Dust and grit from a robot's drive wheel must not reach the motors and plugs behind it. With z from the floor, x from the axle and y outward from the robot's centreline, the tyre is 220 mm across, spans y = 341 to 401 and has its axle at z = 110; a gearbox nose 98 mm across comes in along that axle, and both move 8 mm up and down. Iron walls 8 thick stand at x = ±122 to z = 100, but only to z = 66 beyond y = 386, two bosses with M4 threads end at z = 102 at x = ±135, y = 337, and the chassis floor is at z = 33, 8 thick and open under the tyre and, 108 wide, under the gearbox. Posts 12 across flats stand at x = ±138, y = 356. About the axle, the body's shells leave a radius of 126 from y = 369 outward, and an outer cover leaves 140 above z = 205. The part goes in from above with the gearbox already in place; the yearly need is 4,000.

The iron walls already close the well before and behind the tyre, but for their outer ends, so what is missing is a roof and a back. I make both as one polypropylene moulding, 2.5 mm thick, which shrugs off knocks from grit.

The hood has a radius of 124 outside and 121.5 inside. That leaves 11.5 mm over the tyre and still 3.5 when the wheel is fully up. It ends level with the bosses at z = 102, just over the walls. The back stands at y = 331, 7.5 mm behind the tyre, and reaches down between the walls to z = 41.

A slot 108 wide, open at the bottom, lets the back straddle the gearbox as the part is lowered. It leaves 5 mm on either side of the nose, and 5 above it at the top of its travel. Two ears run out to the bosses for the screws. The hood has 1 degree of draft toward its mouth, where it grows to a radius of 125.2 and leaves 0.8 to the shells.

By itself the moulding does not keep dust and grit out: under the nose the slot is open, 108 wide and 20 high, gaps of 2 to 8 mm run along the walls and the floor, the walls stop 10 mm short of the shells above z = 66, and the floor itself is open under the gearbox. Nothing rigid that comes from above can close the slot under the nose. But the nose's end is free until the wheel goes on, so a second piece can slip over it from the wheel's side.

I ask the chassis' designer for that piece, a shutter folded from 1.5 mm aluminium sheet. It lies on the back, 164 wide from z = 36 to 194, and is held by four push rivets, for which the back has 5 mm holes. It leaves 6 mm to the tyre, and 4 at the rivets' heads, 2 high. Its own hole, 108 wide and 124 high, clears the nose by 5 mm at both ends of the travel. A flat rubber ring, 3 thick, 94 inside and 150 outside, is stretched onto the nose and lies against the shutter; it overlaps the hole by at least 5 mm wherever the nose stands.

Below z = 36 the shutter narrows to 104, runs down into the floor's opening and folds inward under the gearbox to y = 258, as a shallow tray with edges turned up by 6. The opening's corners are rounded by 10, so the tray's two inner corners are cut off by 6. The gearbox is lifted while the tray's inner edge passes under its flange. The tray is level with the floor's underside at z = 25, so that the robot keeps its ground clearance; it leaves 4.5 mm under the gearbox's flange, which is 142 across and comes down to z = 31.

Soft foam strip fills the gaps along the edges. It is glued to the iron, as glue hardly holds on polypropylene: 4 thick on the walls' tops, 8 on their inner faces, 12 on the floor under the back and 4 round the floor's opening. The liner and the tray squeeze it to 2, 2 to 5, 8 and 2. Where the opening widens toward the tyre, its rounded corners leave about 5 mm beside the shutter, and there the foam is 8 thick. A foam block 10 thick on each wall's far side reaches past the wall's end to the shell.

That leaves the hood's mouth, with 0.8 to the shells and more to the cover above z = 205. The cover's rim comes in to a radius of 122, 2 to 3 mm in front of the mouth, and I ask the cover's designer for foam 6 thick inside that rim, with its ends meeting at the crown. Then every gap named here is closed.

CAD program (CadQuery, mm):

```python
"""Wheel liner."""

from math import radians, tan
import cadquery as cq

FLOOR_Z = 33
WALL = 3
DRAFT = 1
INSIDE_R = 1.5
WHEEL_R = 110
SPLASH_X, SPLASH_Z = 122, 100
LINER_R, LINER_T, LINER_Y, LINER_Z, LINER_SLOT, LINER_SCREW = 124, 2.5, (331, 397), SPLASH_Z + 2, 108, (135, 337)
SIDES = (-1, 1)
PASS = {3: 3.4, 4: 4.5, 5: 5.5, 6: 6.6, 8: 9, 10: 11}  # ISO 273, medium


def grid_of(length, width, x=0, y=0):
    return [(x + i * length / 2, y + j * width / 2) for j in SIDES for i in SIDES]


def slope(angle):
    return tan(radians(angle))


def both_sides(half):
    return half + [(-y, z) for y, z in half[::-1]]


def wheel_well(depth):
    """The round drum that the hood is cut from, as a solid, depth under its outer face."""
    length = LINER_Y[1] - LINER_Y[0] - depth
    return (
        cq.Workplane("XZ", origin=(0, LINER_Y[1], WHEEL_R))
        .circle(LINER_R - depth + length * slope(DRAFT))
        .extrude(length, taper=DRAFT)
        .faces("<Y")
        .edges()
        .fillet(INSIDE_R + LINER_T - depth)
    )


LINER_SEAT = cq.Plane(origin=(0, LINER_SCREW[1], LINER_Z), xDir=(1, 0, 0), normal=(0, -slope(0.6), 1))


def liner_ears():
    """An ear for each screw, which runs out along the hood's edge, in plan."""
    (x, y), (back, mouth) = LINER_SCREW, LINER_Y
    return both_sides([(x + 8, back), (x + 6, y + 8), (LINER_R + 5, y + 10), (LINER_R + 0.5, mouth)])


LINER_FEET = grid_of(2 * LINER_SCREW[0], 2 * LINER_SCREW[1])
SHUTTER_HOLES, SHUTTER_RIVET = grid_of(144, 132, 0, 116), 5  # x, z; the shutter closes the slot under the gearbox's nose

above_ears = cq.Workplane(LINER_SEAT).workplane(offset=WALL).rect(400, 400).extrude(50)
below_seat = cq.Workplane(LINER_SEAT).rect(400, 400).extrude(-200)
back = cq.Workplane("XZ", origin=(0, LINER_Y[0], 0))

ears = (
    cq.Workplane("XY", origin=(0, 0, LINER_Z - WALL))
    .polyline(liner_ears())
    .close()
    .extrude(3 * WALL)
    .cut(above_ears)
)
hood = ears.union(wheel_well(0)).cut(wheel_well(LINER_T)).cut(below_seat)

apron = (
    back.polyline(both_sides([(SPLASH_X - 9, FLOOR_Z + 8), (SPLASH_X - 6, LINER_Z)]))
    .close()
    .extrude(-LINER_T)
)
slot = (
    back.center(0, (WHEEL_R + 8) / 2)
    .slot2D(WHEEL_R + 8 + LINER_SLOT, LINER_SLOT, 90)
    .extrude(-LINER_T)
)
screw_holes = (
    cq.Workplane("XY", origin=(0, 0, LINER_Z))
    .pushPoints(LINER_FEET[2:])
    .circle(PASS[4] / 2)
    .extrude(WALL)
)
rivet_holes = back.pushPoints(SHUTTER_HOLES).circle(SHUTTER_RIVET / 2).extrude(-LINER_T)

result = hood.union(apron).cut(slot).cut(screw_holes).cut(rivet_holes)
```
